A floor-cleaning robot's battery is reached from below, through a door that the owner opens with a screwdriver. Datum: middle of the opening, on the robot's flat underside; x along the opening, heights upward into the robot, mm.

What the door must do:
- Close an opening of 88 x 40.4, with a seat 2.5 up, and lie flush with the underside.
- Fill a bay 18.4 wide in the long side at +y, where the opening runs into a round caster well of radius 23 about (0, 43.5).
- Use two screw bosses at (38.5, ±10.7), faces 3.4 up in round recesses 7.4 wide, for 2.2 mm screws with heads 4.2 x 1.8.
- Use two pockets at the −x end, at y ±11: 8.6 wide, 3 high above the seat, from 6.2 inside the opening's end to 3.8 past it.
- Carry a 0.2 kg pack, pressed down with about 5 N.
- Protect a rating label of 65 x 29 from scraping.
- Meet flame rating V-0, beside lithium cells.

Yearly need: 100,000.

The pack and its pad load the door with only about 7 N, so a flat plate 2.5 mm thick is enough, and it fills the depth to the seat. Lithium cells lie behind it, hence PC-ABS V0, injection moulded.

Two hooks, 8 mm wide, reach 2 mm past one end and over the seat. The owner tilts that end in first and then needs only two screws at the other. The hooks' undersides lie outside the door's edge, so the cavity can form them without a slide.

The screw heads sit in recesses 1.9 mm deep and end 0.1 mm below the surface. Round pads behind the recesses keep 1.5 mm under each head.

A tab on the long side is cut to the caster well's radius and completes its rim. The gap elsewhere is 0.2 mm. The label lies in a recess of 66 x 30 mm, 0.3 mm deep.

The model, in CadQuery:

```python
"""Battery door, as it sits in the robot: z is up from the floor, and the brief's datum lies at (0, 62, 9)."""

import cadquery as cq

SKIN = 2.5
THIN = 1.5
BELLY = 9
FLOOR = BELLY + SKIN
SEAM = 20  # a height above the whole door, where cuts end
CLEAR_S = 2.4
CASTER_Y = 105.5
CASTER_WELL = 23
DOOR_Y, DOOR_L, DOOR_W, DOOR_TAB = 62, 87.6, 40, 18
DOOR_SCREWS, DOOR_SEAT, DOOR_HOOKS = [(38.5, 51.3), (38.5, 72.7)], 10.9, (51, 73)

front = DOOR_Y + DOOR_W / 2
floor_plane = cq.Workplane("XY")
belly_plane = cq.Workplane("XY", origin=(0, 0, BELLY))

door = belly_plane.center(0, DOOR_Y).rect(DOOR_L, DOOR_W).extrude(SKIN).edges("|Z").fillet(3)
tab = belly_plane.center(0, front).rect(DOOR_TAB, 2 * 4).extrude(SKIN)
caster_well = floor_plane.center(0, CASTER_Y).circle(CASTER_WELL).extrude(SEAM)
door = door.union(tab).cut(caster_well)

door = door.union(belly_plane.pushPoints(DOOR_SCREWS).circle(7 / 2).extrude(DOOR_SEAT + THIN - BELLY))

end = -DOOR_L / 2
for y in DOOR_HOOKS:
    hook = (
        cq.Workplane("XZ", origin=(0, y + 4, 0))
        .polyline([
            (end + 2.2, FLOOR),
            (end + 2.2, FLOOR + 1.6),
            (end - 2, FLOOR + 1.6),
            (end - 2, FLOOR + 0.5),
            (end - 1, FLOOR + 0.1),
            (end, FLOOR + 0.1),
            (end, FLOOR),
        ])
        .close()
        .extrude(8)
    )
    door = door.union(hook)

# recess for the rating label
label = (
    cq.Workplane("XY", origin=(0, DOOR_Y, BELLY - 1))
    .rect(66, 30)
    .extrude(1.3)
    .edges("|Z")
    .fillet(1.5)
)
door = door.cut(label)

door = door.cut(floor_plane.pushPoints(DOOR_SCREWS).circle(4.8 / 2).extrude(DOOR_SEAT))
door = door.cut(floor_plane.pushPoints(DOOR_SCREWS).circle(CLEAR_S / 2).extrude(SEAM))

result = door
```
